Each wrist joint of our robot arm turns the next link through this piece. Measure from that link's face, z = 0, z into the joint.

The link has a 54 mm bore, six M3 threads on a 65 mm circle (first at 30°) and a 3 mm dowel at 180°, 2.5 mm proud. A rubber ring in the joint's housing wipes a 72 mm rim near z = 1.75. The housing's web begins at z = 4, and at z = 7 outside 56 mm diameter. A lip seal runs on 28 mm from z = 5 to 10. The output bearing's inner ring, 14 mm bore, lies from z = 11 to 21. On it sits the gear cup's 3 mm floor, also 14 mm bore; both are held by eight M3x20 on a 20.5 mm circle (first at 22.5°). Cup and bearing must agree within 0.01 mm.

A steel cable tube, ground to 10.02 mm, is fixed in the centre from z = 9 up, and a rubber bush for the cable enters from below. Peak torque 28 N m. Make 900 a year.

A seal lip and a ground fit both want steel, so this is C45, turned, with the nose and the seal's track ground and the piece blackened. The track is ground without feed, to Ra 0.2 to 0.8 µm: a turned spiral under the lip can carry grease past it.

The nose does the precise work. At 13.99 mm it passes through bearing and gear cup together and centres both. It stops at z = 23.5, 0.5 mm short of the floor's inner face. Below it a 28 mm hub carries the seal and takes the eight M3 threads, 7.75 mm deep.

The disc is 72 mm across and 3 mm thick. That leaves 1 mm under the housing's web, and 1 mm over the M3 heads. A 53.95 mm pilot, 2.5 mm high, centres the link. The gear cup's eight screws sit closest to the axis, so they decide the torque: in class 12.9, with 3.5 kN each and a friction of 0.15, they hold 8 × 3,500 × 0.15 × 10.25 mm = 43 N m against 28.

The centre is bored 10 mm for the pressed tube and 8 mm below it, where the bush grips the cable. The tube is 0.02 mm over its bore, and pressing it in swells the nose by up to 0.008 mm, most of the 0.01 mm play in bearing and cup. So the blackened piece gets its tube first, and the nose is ground to 13.99 mm after that. A 14 mm recess takes the bush's head.

The model, in FreeCAD:

```python
"""Small output flange."""

import math
import FreeCAD as App
import Part
from FreeCAD import Vector

PITCH = {2: 0.4, 2.5: 0.45, 3: 0.5, 4: 0.7, 5: 0.8, 6: 1, 8: 1.25}
CLEAR = {2.5: 2.9, 3: 3.4, 4: 4.5, 5: 5.5, 6: 6.6, 8: 9}
PLAY = 0.05
NOSE_PLAY = 0.01  # off the ground nose that centres output bearing and flexspline
LEAD = 0.5  # lead-in chamfer

# a bolt circle: diameter, holes, first angle, metric size
pilot_d, pilot_h, mount, dowel = 54, 2.5, (65, 6, 30, 3), 3  # the face that one link gives the next
flange_d, land, hub_d, web_z, seal_w = 72, 3, 28, 4, 5  # output flange and lip seal
roller_bore, roller_w = 14, 10  # output bearing
boss_t, cup = 3, (20.5, 8, 22.5, 3)  # gear
tube_d = 10  # shafts
cup_length = 20  # screws

roller_z = web_z + seal_w + 2
cup_z = roller_z + roller_w
tube_z = roller_z - 2
DOWEL_ANGLE = 180


def half_section(*corners):
    """The face of a turned piece, from corners (r, z), or (r, z, c) with a chamfer of c."""
    points = []
    for i, (r, z, *size) in enumerate(corners):
        corner = Vector(r, 0, z)
        if size:
            for r2, z2, *_ in (corners[i - 1], corners[(i + 1) % len(corners)]):
                side = Vector(r2, 0, z2) - corner
                points.append(corner + side * (size[0] / side.Length))
        else:
            points.append(corner)
    return Part.Face(Part.makePolygon(points + points[:1]))


def polar(r, angle):
    return r * math.cos(math.radians(angle)), r * math.sin(math.radians(angle))


def round_about(ring, z=0):
    """The places of a bolt circle at a height."""
    circle, count, start, screw = ring
    return [Vector(*polar(circle / 2, start + 360 * k / count), z) for k in range(count)]


def drilled(shape, places, d, depth):
    """Holes that go down from each place."""
    return shape.cut([Part.makeCylinder(d / 2, depth, place, Vector(0, 0, -1)) for place in places])


def tapped(shape, places, size, depth):
    """Blind threads, with the tap drill's run-out under them."""
    shape = drilled(shape, places, size, depth)
    return drilled(shape, places, size - PITCH[size], depth + 1.6 * PITCH[size])


pilot, nose, way = (pilot_d - PLAY) / 2, (roller_bore - NOSE_PLAY) / 2, tube_d / 2 - 1
tip = cup_z + boss_t - 0.5
section = half_section(
    (way, 0, 1), (way + 3, 0), (way + 3, -pilot_h, 0.3), (pilot, -pilot_h, LEAD), (pilot, 0), (flange_d / 2, 0, 0.3), (flange_d / 2, land, 0.3),
    (hub_d / 2, land), (hub_d / 2, roller_z, 0.8), (nose, roller_z), (nose, tip, LEAD), (tube_d / 2, tip, 0.3), (tube_d / 2, tube_z), (way, tube_z))
cup_thread = cup_length - boss_t - roller_w + 1.5 * PITCH[cup[3]]

part = section.revolve(Vector(0, 0, 0), Vector(0, 0, 1), 360)
part = drilled(part, round_about(mount, land), CLEAR[mount[3]], land)
part = drilled(part, [Vector(*polar(mount[0] / 2, DOWEL_ANGLE), land)], dowel + PLAY, land)
part = tapped(part, round_about(cup, roller_z), cup[3], cup_thread)

result = part
Part.show(result)
```
